Closes the back of a small walking robot's torso and carries its controller. Heights are from the floor, widths from the middle, depths from the frame's back face.

- Frame: 84.6 wide, top at 219.5; below 148.5 it is 72.6 wide. A notch through each side, 13 high at 175, starts 29 out. The legs' forks underneath reach up to 137.3. Pilots 30 out at 215.5 and 31 out at 151.5; 3 mm peg holes 38 out at 165.3, one slotted.
- Board: back face 14.7 deep, middle at 177.5; four holes 22.5 out, 29.5 above and below. It is 52 wide and 66 high, with its top 26.5 widened to 76; a notch in the middle of its lower edge, 22 wide and 11.8 high, lets the switch through. It warms up.
- Charge socket on the board's back, 5.9 x 4.5 and 6 long, 32 to the right at 206; plugged from outside.
- Snap-in rocker switch at 148: body 13.4 x 8.4, rim 15 x 10.5, rocker 4.4 proud of its panel. Knocks must not work it.
- Two flat leads from each arm enter at the side, at 191.5.
- People grip the robot here, and it falls.
- 50 needed a year.

The charge socket settles the depth: the board lies 14.7 mm back and the socket is 6 mm long, so a cover 20.7 mm deep brings its mouth flush with the outside.

It is a PETG tray with 1.2 mm walls, printed back down so that the bosses grow upward. Four bosses 4.8 mm high carry the board. Six thinner props end 0.3 mm short of it, so a thumb on the wall presses it onto the board instead of bending it further.

The switch sits in a well 5.1 mm deep, which leaves its rocker 0.7 mm under the face. Two rows of nine slots let the board's heat out. Each side has two windows of 5 x 10 mm, the upper one for the arm's leads.

The frame screws stand in deep wells on 3 mm floors. Those floors start as two crossed bridges, since they print over air. Pegs of 2.7 mm locate the cover. There are also two recessed waists, each with a 3.4 mm hole, and an opening in the top. The waists' rims and the floor of the switch's well print over air too, round their holes, and have no such bridges. They need printed support, which pulls out from the back.

CAD program (build123d, mm):

```python
"""Back cover, as it stands in the robot: x runs forward from the middle of the frame's thickness, so the frame's back face is at x = -6.4; y runs to the robot's left, and z up from the floor."""

import math
from build123d import *

SERVO_W = 12.4
PILOT = 1.6
COARSE = 2.6
FIT = 0.2
LEAD_IN = 0.3
POCKET_W = SERVO_W + 2 * FIT
STUB_PLAY = 0.3
EAR_R = 2
TORSO_W, TORSO_TOP, TORSO_HEM, TORSO_FOOT, HEM_W = 84.6, 219.5, 144, 139.2, 74.6
FRAME_T, COVER_DEEP, WALL, BEVEL = POCKET_W, 20.7, 1.2, 0.6
TORSO_X = FRAME_T / 2 + COVER_DEEP
WAIST_Z, WAIST_H, WAIST_Y, WAIST_RIM, WAIST_HOLE = 175, 13, 29, 2.3, 3.4
BACK_SCREWS = [(s * y, z) for y, z in ((30, 215.5), (31, 151.5)) for s in (-1, 1)]
WELL_D, BOSS_D, BOSS_FLOOR, COVER_LAYER = 5.5, 7.8, 3, 0.3
TOP_OPENING = (14.5, 53)
SIDE_WINDOW, SIDE_WINDOW_X, SIDE_WINDOW_Z = (5, 10), -11, (158.5, 191.5)
VENT, VENT_PITCH, VENT_Z = (2, 14), 5.5, (170.5, 190.5)
PEG_D, PEG_L, PEGS = 3, 2, [(-38, 165.3), (38, 165.3)]
BOARD_Z = 177.5
BOARD_HOLES = [(s * 22.5, v) for v in (29.5, -29.5) for s in (-1, 1)]
BOARD_STAND, BOARD_BOSS = 4.8, 5
PROP_D, PROP_GAP, PROP_PITCH, PROP_Z = 2.4, 0.3, (26.4, 19), 180.5
BOARD_X = -TORSO_X + WALL + BOARD_STAND
SWITCH_BODY = (13.4, 8.4, 11)
SWITCH_Z = 148
SWITCH_WELL, SWITCH_SINK = (18, 13), 5.1  # the rocker lies under the face of the back
PH_BODY = (5.9, 4.5, 6)
PH_OFFSET = 0.55
CHARGE_SOCKET = (-32, 28)


def span(width, low, high, radius=0):
    """A rectangle about the robot's middle, between two heights."""
    with BuildSketch() as outline:
        with Locations((0, (low + high) / 2)):
            Rectangle(width, high - low)
        if radius:
            fillet(vertices(), radius)
    return outline.sketch


def torso_outline(inset=0):
    with BuildSketch() as outline:
        add(span(TORSO_W - 2 * inset, TORSO_HEM + inset, TORSO_TOP - inset))
        add(span(HEM_W - 2 * inset, TORSO_FOOT + inset, TORSO_TOP - inset))
    return outline.sketch


def cover(way, screws):
    """A tray on the frame's front (way = 1) or back (-1), with a well for each screw and two pegs that locate it."""
    rim, along = Plane.YZ.offset(way * FRAME_T / 2), (way, 0, 0)
    with BuildPart() as part:
        extrude(rim * torso_outline(), COVER_DEEP, dir=along)
        chamfer(faces().sort_by(Axis.X)[-1 if way > 0 else 0].edges(), BEVEL)
        with BuildSketch(rim):
            add(torso_outline(WALL))
            with Locations(*screws):
                Circle(BOSS_D / 2, mode=Mode.SUBTRACT)
            with Locations(*[(y + math.copysign(PEG_D / 2, y), z - way * PEG_D / 2) for y, z in PEGS]):
                Rectangle(2 * PEG_D, 2 * PEG_D, mode=Mode.SUBTRACT)
        extrude(amount=COVER_DEEP - WALL, dir=along, mode=Mode.SUBTRACT)
        with Locations(*[Location((way * TORSO_X, y, z), (0, way * 90, 0)) for y, z in screws]):
            CounterBoreHole(COARSE / 2, WELL_D / 2, COVER_DEEP - BOSS_FLOOR)
        for layers, length in ((1, WELL_D), (2, COARSE)):  # each well's floor starts as two crossed bridges
            with BuildSketch(rim.offset(way * BOSS_FLOOR)):
                with Locations(*screws):
                    Rectangle(length, COARSE)
            extrude(amount=-layers * COVER_LAYER, dir=along, mode=Mode.SUBTRACT)
        with BuildSketch(rim):
            with Locations(*PEGS):
                Circle((PEG_D - STUB_PLAY) / 2)
        extrude(amount=-PEG_L, dir=along)
        chamfer(edges().group_by(Axis.X)[0 if way > 0 else -1], LEAD_IN)
    return part.part


outside, rim = Plane.YZ.offset(-TORSO_X), -FRAME_T / 2
waists = [(side * (TORSO_W / 2 + WAIST_Y) / 2, WAIST_Z) for side in (-1, 1)]
with BuildPart() as part:
    add(cover(-1, BACK_SCREWS))
    with BuildSketch(outside.offset(WALL)):
        with Locations(*[(y - math.copysign(WALL / 2, y), z) for y, z in waists]):
            Rectangle(TORSO_W / 2 - WAIST_Y + WALL, WAIST_H + 2 * WALL)
    extrude(amount=COVER_DEEP - WALL)
    with BuildSketch(outside):
        with Locations(*waists):
            Rectangle(TORSO_W / 2 - WAIST_Y, WAIST_H)
    extrude(amount=COVER_DEEP - WAIST_RIM, mode=Mode.SUBTRACT)
    with Locations(Plane.YZ.offset(rim)), Locations(*waists):
        Hole(WAIST_HOLE / 2, WAIST_RIM)
    with BuildSketch(Plane.XY.offset(TORSO_TOP)):
        with Locations((rim - TOP_OPENING[0] / 2, 0)):
            Rectangle(*TOP_OPENING)
    extrude(amount=-WALL, mode=Mode.SUBTRACT)
    for side in (-1, 1):
        with BuildSketch(Plane.XZ.offset(side * TORSO_W / 2)):
            with Locations(*[(SIDE_WINDOW_X, z) for z in SIDE_WINDOW_Z]):
                RectangleRounded(*SIDE_WINDOW, EAR_R)
        extrude(amount=-side * WALL, mode=Mode.SUBTRACT)
    with BuildSketch(outside.offset(WALL)):  # a well guards the switch, a KCD11 rocker, against knocks
        add(span(SWITCH_WELL[0] + 2 * WALL, TORSO_FOOT + WALL, SWITCH_Z + SWITCH_WELL[1] / 2 + WALL))
    extrude(amount=SWITCH_SINK)
    for size, deep in ((SWITCH_WELL, SWITCH_SINK), ([side + 2 * FIT for side in SWITCH_BODY[:2]], SWITCH_SINK + WALL)):
        with BuildSketch(outside):
            with Locations((0, SWITCH_Z)):
                Rectangle(*size)
        extrude(amount=deep, mode=Mode.SUBTRACT)
    with BuildSketch(outside):  # vents, and the cut-out of the charge socket
        with Locations(*[(0, z) for z in VENT_Z]), GridLocations(VENT_PITCH, 0, 9, 1):
            SlotOverall(VENT[1], VENT[0], rotation=90)
        with Locations((CHARGE_SOCKET[0], BOARD_Z + CHARGE_SOCKET[1] + PH_OFFSET)):
            Rectangle(PH_BODY[0] + 4 * FIT, PH_BODY[1] + 4 * FIT)
    extrude(amount=WALL, mode=Mode.SUBTRACT)
    with BuildSketch(outside.offset(WALL)):
        with Locations(*[(y, BOARD_Z + v) for y, v in BOARD_HOLES]):
            Circle(BOARD_BOSS / 2)
    extrude(amount=BOARD_STAND)
    with BuildSketch(outside.offset(WALL)):  # pressed by a thumb, the wall comes to rest on the board
        with Locations((0, PROP_Z)), GridLocations(*PROP_PITCH, 2, 3):
            Circle(PROP_D / 2)
    extrude(amount=BOARD_STAND - PROP_GAP)
    with Locations(*[Location((BOARD_X, y, BOARD_Z + v), (0, 90, 0)) for y, v in BOARD_HOLES]):
        Hole(PILOT / 2, BOARD_STAND + WALL / 2)

result = part.part
```
